Under the beam of a balance scale a flat stay rocks about a fixed point and keeps the pans upright. This part is that fixed point. Heights are from the stay's rocking line.

- The bridge offers a flat vertical seat 22 mm wide, from 3.5 mm above the line up to a ledge at 15.5, with two M4 threads 10 mm apart at 9.5.
- The stay is 2 mm strip. It has two 90° edges on the rocking line, one on each side of the middle, between 3 and 6 mm out. They face opposite ways, one for pull and one for push.
- Beside each edge is a window 3.3 mm long and 6.4 wide, measured out from the middle, where an eye 9 mm long and 6 wide joins the two. The stay is slipped on from below, turned 22°, and then twisted square.
- The stay rocks 4.4° each way and pushes or pulls with up to 40 N.
- The rocking line's height matters to 0.1 mm or so.
- Dry, indoors; 2,000 a year.

A flat blade can pass through the windows askew and then catch both edges, so the part is cut from 2 mm spring steel strip by laser, notched on the mill and blackened.

The blade is 11 mm wide, which fits the windows when turned 22°. Each half has a 120° notch, cut from its own face to the middle of the thickness. Both roots therefore lie on one line, and pull and push act at the same place. A 90° edge has 15° of room each side in such a notch, against 4.4° of rocking.

The top edge butts against the ledge and sets the height, so the screws only clamp. Above the blade the part widens to 20 mm for two 4.5 mm holes. The blade overhangs its seat by 3.5 mm: 40 N × 3.5 / 7.3 mm³ = 19 MPa. The lower end tapers, to find its way into the stay.

The part in CadQuery (millimetres):

```python
"""Anchor. It lies flat on z = 0; y is the height above the rocking line."""

from math import radians, tan
import cadquery as cq

EDGE_Z = 84  # centre edge above the counter
STAY_DROP = 54  # the stay's edges, in its middle plane, below the beam's
FIXING_M = 4
CLEAR = {2.5: 2.9, 4: 4.5, 5: 5.5}
BRIDGE_Z = 53.5
BRIDGE_BOTTOM = -6.5
STRIP_T = 2
NOTCH_V = 120
NOTCH_END = 2
BLADE_W = 11
BLADE_H = 3
BLADE_SCREW_X = 5
ANCHOR_W, ANCHOR_SCREW, ANCHOR_POINT = 20, 9.5, 7
STAY_Z = EDGE_Z - STAY_DROP
LEDGE_Z = BRIDGE_BOTTOM - 1.5
ANCHOR_HAND = -1


def both_sides(half):
    """The whole outline, from the points of its right half."""
    return half + [(-x, z) for x, z in reversed(half) if x]


def vee_groove(length, depth, angle):
    """A V with its root along +x, and a round end at the origin."""
    half = depth * tan(radians(angle / 2))
    groove = cq.Workplane("YZ").polyline(both_sides([(0, 0), (half, depth)])).close().extrude(length)
    end = (
        cq.Workplane("YZ")
        .polyline([(0, 0), (half, depth), (0, depth)])
        .close()
        .revolve(180, (0, 0), (0, 1))
    )
    return groove.union(end)


def anchor_blank():
    """The anchor's outline about its notches; its top lies against the bridge's ledge"""
    top = BRIDGE_Z + LEDGE_Z - STAY_Z
    return (
        cq.Workplane("XY")
        .polyline(both_sides([(NOTCH_END, -ANCHOR_POINT), (BLADE_W / 2, -BLADE_H), (BLADE_W / 2, BLADE_H), (ANCHOR_W / 2, BLADE_H + 2), (ANCHOR_W / 2, top)]))
        .close()
        .extrude(STRIP_T)
        .edges("|Z")
        .filter(lambda e: abs(e.Center().x) > BLADE_W / 2 + 1)
        .fillet(1)
        .faces(">Z")
        .workplane(origin=(0, 0, STRIP_T))
        .pushPoints([(-BLADE_SCREW_X, ANCHOR_SCREW), (BLADE_SCREW_X, ANCHOR_SCREW)])
        .hole(CLEAR[FIXING_M])
    )


blade = anchor_blank()
hand = ANCHOR_HAND

groove = vee_groove(BLADE_W, STRIP_T, NOTCH_V)
for side in (1, -1):
    notch = cq.Plane(origin=(side * hand * NOTCH_END, 0, STRIP_T / 2), xDir=(side * hand, 0, 0), normal=(0, 0, side))
    blade = blade.cut(cq.Workplane(obj=groove.val().moved(notch.location)))

result = blade
```
